A rotation stage's main bearing is put into its housing from below, and this part holds it there. The bearing's outer ring, Ø66.2 to Ø72 at its face, ends 3 mm above the table and stands 0.2 out of its seat. Around it the housing has a pocket of Ø86.5, with six M2.5 threads on Ø79. The inner ring, up to Ø60.8, turns at the same height, and a Ø59.5 nut turns below it. The platform's 100 N payload pushes the outer ring down onto this part, with a tilt of 0.5 N m. Nothing may touch the table, and dust should be kept from the balls. We need 300 a year.

The part carries the whole payload, so it is a closed ring with six screws: 100 N is 17 N a screw, against roughly 400 N of clamping from each at 0.2 N m.

It is turned from 6061-T6 tube, then drilled and countersunk. A thickness of 2.7 leaves 0.3 above the table, and countersunk heads keep the screws inside that.

The upper face is relieved by 0.4 out to Ø68.5. It therefore presses on the outer ring alone, over a 1.45 mm wide band inside the ring's chamfer, and stays clear of the balls and the turning inner ring. The bore is Ø61, which gives the nut 0.75 all round and still covers nearly all of the gap between the rings as a dust shield. The outside is Ø86.4, a loose fit in the pocket, because the bearing is located by its own seat.

The part in build123d (millimetres):

```python
"""Retainer. Bears on the outer ring alone; its screws are tightened crosswise to 0.2 N m.
z = 0 is its underside, which lies 0.3 above the table."""

import math
from build123d import *

EDGE = 0.3  # edge breaks and lead-ins
CLEARANCE = {2: 2.3, 2.5: 2.9, 4: 4.5}
DRILL_POINT = 140
MAIN_Z = 3
OUTER_SHOULDER_D = 68.5
UNDERSIDE = 0.3  # all that is fitted from below stays this far above the base
RETAINER_D, RETAINER_BORE, RETAINER_RELIEF = 86.4, 61, 0.4
RETAINER_PCD = 79
RETAINER_SCREWS = 6
SUNK_HEAD_D = 5.6  # ISO 10642 M2.5


def point_length(d):
    return d / 2 / math.tan(math.radians(DRILL_POINT / 2))


def half_section(profile):
    """The half section of a round piece, from (diameter, z) corners."""
    return Face(Wire.make_polygon([(d / 2, 0, z) for d, z in profile]))


def ring_profile(bore, outer, low, high, edge=EDGE):
    return [(bore + 2 * edge, low), (outer - 2 * edge, low), (outer, low + edge), (outer, high - edge),
            (outer - 2 * edge, high), (bore + 2 * edge, high), (bore, high - edge), (bore, low + edge)]


class SteppedHole(BasePartObject):
    """A hole with a lead-in, from (diameter, depth) steps; the last one may end in the drill's point."""

    def __init__(self, *steps, point=False, lead_in=EDGE):
        profile, above = [(0, 0), (steps[0][0] + 2 * lead_in, 0)], lead_in
        for d, depth in steps:
            profile += [(d, -above), (d, -depth)]
            above = depth
        profile.append((0, -above - point * point_length(steps[-1][0])))
        super().__init__(Solid.revolve(half_section(list(dict.fromkeys(profile))), 360, Axis.Z), mode=Mode.SUBTRACT)


thick = MAIN_Z - UNDERSIDE
with BuildPart() as retainer:
    revolve(half_section(ring_profile(RETAINER_BORE, RETAINER_D, 0, thick)), Axis.Z)
    with Locations((0, 0, thick)):  # stands clear of the balls and the inner ring, as a dust shield
        SteppedHole((OUTER_SHOULDER_D, RETAINER_RELIEF), lead_in=0)
    with Locations(Rot(X=180)), PolarLocations(RETAINER_PCD / 2, RETAINER_SCREWS):
        CounterSinkHole(CLEARANCE[2.5] / 2, SUNK_HEAD_D / 2, thick, 90)

result = retainer.part
```
